The right foot's upper part carries a walking robot of up to 1.1 kg. Origin on the floor under the ankle; x to the robot's left, so that outboard is −x, y to the heel, z up.

The ankle's roll axis runs along y at z = 26.65. Its drive, with its screw heads, lies between y = ±14.3, reaches 28 mm outboard and rolls by 25° each way; its inner corners then reach x = 12.2 at z = 22.6, and the upper outer corner of its bracket x = −29.8 at z = 26.3.

At each end of the axis a tongue stands between |y| = 14.3 and 16.3: 8 wide on the axis, narrowing downward by 2° a side, with 5° flanks. The driven one reaches 13 below the axis and gives 0.91 N m. The foot goes on from below. Round caps, 9 across with a 6.4 hub, close both pivots from outside, seated at |y| = 17.5.

The sole's rim is at z = 5.5, from x = −46.6 to 13.6 and y = −54 to 44, with corner radii of 24. Its screws, 2 mm, come up at x = −1.5 and −31.5, y = −34 and 27, into 4.8 mm sockets. 20,000 a year.

Two tongues wedged into slots pass 0.91 N m and every footfall into this part. It is therefore moulded in PA6-GF30, though it is also a visible white cover.

Two lugs, 5.4 mm thick, stand at the ends of the axis. Each has a wedge slot in its inner face, open at the top, so the foot slides up onto the tongues and the caps then draw them tight. A pad under each lug carries the slot down past the long tongue's end. Two slides form the pivot holes.

The skin is a dome with 1.7 mm walls that follows the sole's outline up to a deck at z = 25.5. The drive's bay is open through it, from x = −30.3 to 11.6. On the inner side the drive's corners reach x = 12.2, past the bay's edge, so that wall is cut down to z = 13.

Four bosses of 4.4 mm reach 1 mm below the rim into the sole's sockets, with 0.4 of room for uneven shrinkage.

The model, in build123d:

```python
"""Right foot shell. It is drawn as the left one, with x outboard, and mirrored at the end, so that its outboard side is -x."""

import math
from functools import cache
from itertools import accumulate
from build123d import *

DRAFT = 0.6  # on the straight walls of mouldings
HIP_Z = 204.5
LEG_SPREAD = 6.5
THIGH, SHIN = 56, 55
HALF_W = 9.75
HUB_D = 10
HUB_TOP = 14.3
TONGUE_TOP = 16.3
TONGUE_W, HORN_ARM, TONGUE_PRESS = 8, 13, 0.02  # the horn's tongue runs on as an arm inside the lug, and is so much tight on each flank
WEDGE, TONGUE_TAPER = 5, 2  # degrees of its flanks in section and in plan: both lock themselves
REACH = 20
CHEEK_IN = 14.6
INSERT_FLOOR = 17.5
INSERT_HUB = 6.4
PILOT = 1.6
BOSS_D = 4.4
SADDLE_DROP = 14
ANKLE_DROP = 2 * (SADDLE_DROP + REACH) + THIGH + SHIN
ANKLE_Z = HIP_Z - ANKLE_DROP * math.cos(math.radians(LEG_SPREAD))
FOOT_X = (-13.6, 46.6)
FOOT_Y = (-54, 44)
SOLE_Z = (0.6, 5.5)
FOOT_WALL = 1.7
FOOT_ROWS = [(5.5, -13.4, 46.4, -53.8, 43.8, 23.8), (11, -13.3, 46.1, -52, 42.6, 23), (16, -13.1, 44.8, -45, 38, 20), (21, -12.6, 41.6, -31.5, 28.5, 14),
             (25.5, -11.6, 36.2, -20.5, 20.5, 8), (28.8, -9.5, 30.8, -16.5, 16.5, 5)]  # height, inner and outer side, toe, heel, corner radius
FOOT_DECK, BAY_X, BAY_SILL = 25.5, (-11.6, 30.3), 13
LUG_R, LUG_OUT, ANKLE_INSERT_D = 9, 20, 9
SOLE_MID = sum(FOOT_X) / 2
SOLE_SCREWS = [(SOLE_MID + dx, y) for dx in (-15, 15) for y in (-34, 27)]
SOLE_SEAT, SOLE_SOCKET = 2.9, 4.5  # the sole's four screws


def sin(degrees):
    return math.sin(math.radians(degrees))


def cos(degrees):
    return math.cos(math.radians(degrees))


def lean(depth, draft=DRAFT):
    """What a drafted wall gives way over this depth."""
    return abs(depth) * math.tan(math.radians(draft))


def shape(corners):
    """A closed outline through (x, y) or (x, y, radius) corners."""
    if sum(a[0] * b[1] - a[1] * b[0] for a, b in zip(corners, [*corners[1:], corners[0]])) < 0:
        corners = corners[::-1]
    spots, runs, edges = [Vector(*c[:2]) for c in corners], [], []
    for k, (corner, here) in enumerate(zip(corners, spots)):
        back, on = (spots[k - 1] - here).normalized(), (spots[(k + 1) % len(spots)] - here).normalized()
        r, half = corner[2] if len(corner) > 2 else 0, back.get_angle(on) / 2
        run = r * cos(half) / sin(half)
        runs.append((here + back * run, here + (back + on).normalized() * (r / sin(half) - r), here + on * run, r))
    for (start, middle, end, r), following in zip(runs, [*runs[1:], runs[0]]):
        if r:
            edges.append(Edge.make_three_point_arc(start, middle, end))
        edges.append(Edge.make_line(end, following[0]))
    return Face(Wire(edges))


def rect(x0, x1, y0, y1, r=0):
    return shape([(x0, y0, r), (x1, y0, r), (x1, y1, r), (x0, y1, r)])


def disc(d, x=0, y=0):
    return Face(Wire.make_circle(d / 2, Plane((x, y, 0))))


def prism(outline, z0, z1, draft=0, on=Plane.XY):
    """The outline extruded from z0 to z1 over a plane; it narrows on the way by the draft."""
    with BuildPart() as part:
        extrude(outline, amount=abs(z1 - z0), dir=(0, 0, 1), taper=draft)
        if z1 < z0:
            mirror(about=Plane.XY, mode=Mode.REPLACE)
    return on.offset(z0).location * part.solid()


def pad(outline, z0, z1, draft=0, on=Plane.XY):
    add(prism(outline, z0, z1, draft, on))


def pocket(outline, z0, z1, draft=0, on=Plane.XY):
    add(prism(outline, z0, z1, draft, on), mode=Mode.SUBTRACT)


def holes(d, spots, z0, z1, draft=0, on=Plane.XY):
    add([prism(disc(d, *spot), z0, z1, draft, on) for spot in spots], mode=Mode.SUBTRACT)


def bosses(d, spots, z0, z1, draft=DRAFT, on=Plane.XY):
    add([prism(disc(d, *spot), z0, z1, draft, on) for spot in spots])


def flow(rows, count):
    """Rows at even steps, on curves that pass through the given ones and never overshoot them."""
    steps = [math.hypot(b[0] - a[0], max(abs(v - u) for u, v in zip(a[1:], b[1:]))) for a, b in zip(rows, rows[1:])]
    rates = [[(v - u) / h for u, v in zip(a, b)] for a, b, h in zip(rows, rows[1:], steps)]
    slopes = [rates[0], *([2 * p * q / (p + q) if p * q > 0 else 0 for p, q in zip(a, b)] for a, b in zip(rates, rates[1:])), rates[-1]]
    starts, out = [0, *accumulate(steps)], []
    for i in range(count):
        s = i * starts[-1] / (count - 1)
        k = max(j for j in range(len(steps)) if starts[j] <= s)
        t, h = (s - starts[k]) / steps[k], steps[k]
        out.append([(1 + 2 * t) * (1 - t) ** 2 * a + t * (1 - t) ** 2 * h * p + t * t * (3 - 2 * t) * b + t * t * (t - 1) * h * q for a, b, p, q in zip(rows[k], rows[k + 1], slopes[k], slopes[k + 1])])
    return out


def skin(rows, outline, count=9, z0=None, z1=None):
    """A smooth solid along z through outline(*row); z0 and z1 move its ends, for the room inside a shell."""
    rows = flow(rows, count)
    first, last = rows[0][0], rows[-1][0]
    z0, z1 = first if z0 is None else z0, last if z1 is None else z1
    with BuildPart() as part:
        loft([Pos(0, 0, z0 + (row[0] - first) * (z1 - z0) / (last - first)) * outline(*row[1:]) for row in rows])
    return part.solid()


def plane(origin, x_dir, z_dir):
    return Plane(origin=origin, x_dir=x_dir, z_dir=z_dir)


ALONG_X = plane((0, 0, 0), (0, 1, 0), (1, 0, 0))  # sketch axes y, z
ALONG_Y = plane((0, 0, 0), (0, 0, 1), (0, 1, 0))  # sketch axes z, x
CENTRE = [(0, 0)]


def tongue_half(x):
    """Half the width of a hub's tongue at its foot: it narrows toward -x, which is down in a lug's frame."""
    return TONGUE_W / 2 + x * sin(TONGUE_TAPER) / cos(TONGUE_TAPER)


def along_x(half):
    """The outline with these corners and their mirror images across x."""
    return shape([*half, *((x, -y, *r) for x, y, *r in reversed(half))])


def tongue_slot(tip, on):
    """Cuts the slot for a hub's tongue into a lug's inner face: open toward +x, with a flared mouth that turns the tongue into line."""
    end, seat, mouth = -HORN_ARM - 0.3, TONGUE_W / 2 + 0.2, tip + 1
    half = lambda x: tongue_half(x) - TONGUE_PRESS
    plan = along_x([(mouth, half(seat) + lean(mouth - seat, 10)), (seat, half(seat)), (end, half(end), 0.6)])
    depth = shape([(HUB_TOP, end), (TONGUE_TOP, end), (TONGUE_TOP + lean(mouth - end), mouth), (HUB_TOP, mouth)])
    add(on.location * (prism(plan, HUB_TOP, INSERT_FLOOR, WEDGE) & prism(depth, -HALF_W, HALF_W, on=ALONG_Y)), mode=Mode.SUBTRACT)


def mirrored(part, about=Plane.YZ):
    with BuildPart() as other:
        add(mirror(part, about, mode=Mode.PRIVATE))
    return other.part


def foot_skin(less=0.0, z0=None, z1=None):
    return skin(FOOT_ROWS, lambda x0, x1, y0, y1, r: rect(x0 + less, x1 - less, y0 + less, y1 - less, r - less), 11, z0, z1)


def lug_frame(side):
    """A lug's pivot: z outward along the ankle roll axis, x up."""
    return plane((0, 0, ANKLE_Z), (0, 0, 1), (0, side, 0))


@cache
def make_left_foot_shell():
    rim = SOLE_Z[1]
    with BuildPart() as frame:
        # Walls round the servo's bay, the sole's bosses and a bed under the pivots hang from the dome.
        pad(rect(BAY_X[0] - 1.4, BAY_X[1] + 1.6, -CHEEK_IN - 1.8, CHEEK_IN + 1.8, 2), FOOT_DECK, rim, DRAFT)
        bosses(BOSS_D + 0.5, SOLE_SCREWS, FOOT_DECK, rim)
        pad(rect(-5, 5, -32, 32), FOOT_DECK, ANKLE_Z - ANKLE_INSERT_D / 2 - FOOT_WALL, DRAFT)
        add(foot_skin(0.8, rim - 0.5, FOOT_ROWS[-1][0] - 1.4), mode=Mode.INTERSECT)
    with BuildPart() as shell:
        add(foot_skin())
        pocket(rect(FOOT_X[0] - 1, BAY_X[1] - 1.8, *FOOT_Y), FOOT_DECK, ANKLE_Z + 10)
        add(foot_skin(FOOT_WALL, rim - 0.3, FOOT_ROWS[-1][0] - 2.2) - prism(rect(FOOT_X[0] - 1, BAY_X[1] + 1, *FOOT_Y), FOOT_DECK - FOOT_WALL, ANKLE_Z + 10), mode=Mode.SUBTRACT)
        add(frame.part)
        bosses(BOSS_D, SOLE_SCREWS, rim, SOLE_SOCKET)
        for side in (-1, 1):
            on = lug_frame(side)
            with BuildSketch() as lug:
                with BuildLine():
                    flank = Polyline((LUG_R * sin(3), LUG_R * cos(3)), (-2.4, LUG_R + 0.14), (-2.4, -LUG_R - 0.14), (LUG_R * sin(3), -LUG_R * cos(3)))
                    ThreePointArc(flank @ 1, (LUG_R, 0), flank @ 0)
                make_face()
            with BuildPart(mode=Mode.PRIVATE) as ear:
                pad(lug.face(), CHEEK_IN, LUG_OUT)
                add(prism(rect(-HUB_D, HUB_D, 0, LUG_OUT), -2.4, LUG_R + 1, 2, ALONG_X), mode=Mode.INTERSECT)
            add(on.location * ear.part)
            # A pad under the lug holds the slot for the horn's arm.
            pad(rect(-7, 7, *sorted((side * CHEEK_IN, side * (LUG_OUT - 1.4)))), ANKLE_Z - 2, ANKLE_Z - HORN_ARM - 1.8, 1.5)
        pocket(rect(*BAY_X, -CHEEK_IN - 0.2, CHEEK_IN + 0.2, 0.6), ANKLE_Z + LUG_R + 0.5, rim - 0.5, DRAFT)
        pocket(rect(FOOT_X[0] - 1, BAY_X[0] + 2, -CHEEK_IN + 1, CHEEK_IN - 1, 0), ANKLE_Z + 3, BAY_SILL, 3)
        for side in (-1, 1):
            on = lug_frame(side)
            tongue_slot(LUG_R, on)
            holes(ANKLE_INSERT_D + 0.75, CENTRE, 40, INSERT_FLOOR, DRAFT, on)
            holes(INSERT_HUB + 0.1, CENTRE, TONGUE_TOP, LUG_OUT, on=on)
        holes(PILOT, SOLE_SCREWS, SOLE_SOCKET, SOLE_SEAT + 8.6)
    return shell.part


@cache
def make_right_foot_shell():
    return mirrored(make_left_foot_shell())


result = make_right_foot_shell()
```
